This part carries the nozzle of a laser welding head at the right distance from its lens, and leads beam and argon down to it. Distances run down the beam from the end face of the collar above.

- Collar above: 20 mm end face with an M14 x 1 internal thread, full for 10.5 mm.
- Nozzle below: its shoulder, 19 mm across, lies at 39. From there an M14 x 1 external thread, 9 long, points up. One to three 1 mm shims, 14 x 20, go on the shoulder to set the focus.
- Collar and nozzle are both of 303 stainless.
- The converging beam, with its sideways swing, is about 7 mm across at the top and smaller below.
- Argon at 0.3 bar must not leak noticeably.
- Heat and spatter from the weld, and an occasional bump against the work.
- It is unscrewed by hand for cleaning.
- 400 a year.

With one shim in the lower joint, the tube's body must be 38 mm long between its two end faces. Both joints stop on these flat faces, which set the length and keep the argon in.

I turn it from 303 stainless bar. It does not rust, and it machines cleanly enough for fine threads. But the collar and the nozzle are 303 too, and dry stainless threads that are undone often gall and seize on each other. So both threads need a thin smear of anti-seize paste each time they are put together, kept out of the bore.

The outside is 19 mm, to match the nozzle's shoulder. The upper end has a 9 mm long M14 x 1 stud, with a relief at its foot so that the shoulder seats fully. The lower end has the matching socket. Its thread is 10.5 mm deep, so the nozzle's 9 mm stud never bottoms, even with a single shim.

The bore is 9 mm, which clears the 7 mm beam. At the stud's relief, 12.6 mm across, it leaves a wall of 1.8 mm. That is the thinnest place, and where a hard bump would bend the tube first.

CAD program (CadQuery, mm):

```python
"""Nozzle tube. z runs up from the nozzle's tip: the collar's end face is at 91, the nozzle's shoulder at 52."""

import cadquery as cq

LEAD_IN = 0.5
COLLAR = ((20, 91), (25, 101))
TUBE_D = 19
TUBE_THREAD = (14, 1, 9)
TUBE_BORE = 9
TUBE_SEAM_Z, FOCUS_SHIM = 52, (14, 20, 1)  # up to three shims in the seam set the tip to the focus


def stud(thread, start):
    """A male thread that rises from a shoulder at start, with its relief."""
    d, pitch, length = thread
    root = d / 2 - 0.7 * pitch
    return [(root, start), (root, start + 2 * pitch), (d / 2, start + 2 * pitch), (d / 2, start + length - 0.7 * pitch), (root, start + length)]


def socket(thread, start):
    """A female thread that runs up from start, then its core hole."""
    d, pitch, length = thread
    return [(d / 2, start), (d / 2, start + length + 1.5 * pitch), ((d - pitch) / 2, start + length + 1.5 * pitch), ((d - pitch) / 2, start + length + 4 * pitch)]


COLLAR_Z = COLLAR[0][1]
TUBE_Z = TUBE_SEAM_Z + FOCUS_SHIM[2]
outside = [(TUBE_D / 2 - LEAD_IN, TUBE_Z), (TUBE_D / 2, TUBE_Z + LEAD_IN), (TUBE_D / 2, COLLAR_Z), *stud(TUBE_THREAD, COLLAR_Z)]
bore = [*socket(TUBE_THREAD, TUBE_Z), (TUBE_BORE / 2, TUBE_Z + TUBE_THREAD[2] + 4 * TUBE_THREAD[1]), (TUBE_BORE / 2, COLLAR_Z + TUBE_THREAD[2])]

result = (
    cq.Workplane("XZ")
    .polyline([*outside, *bore[::-1]])
    .close()
    .revolve(360, (0, 0), (0, 1))
)
```
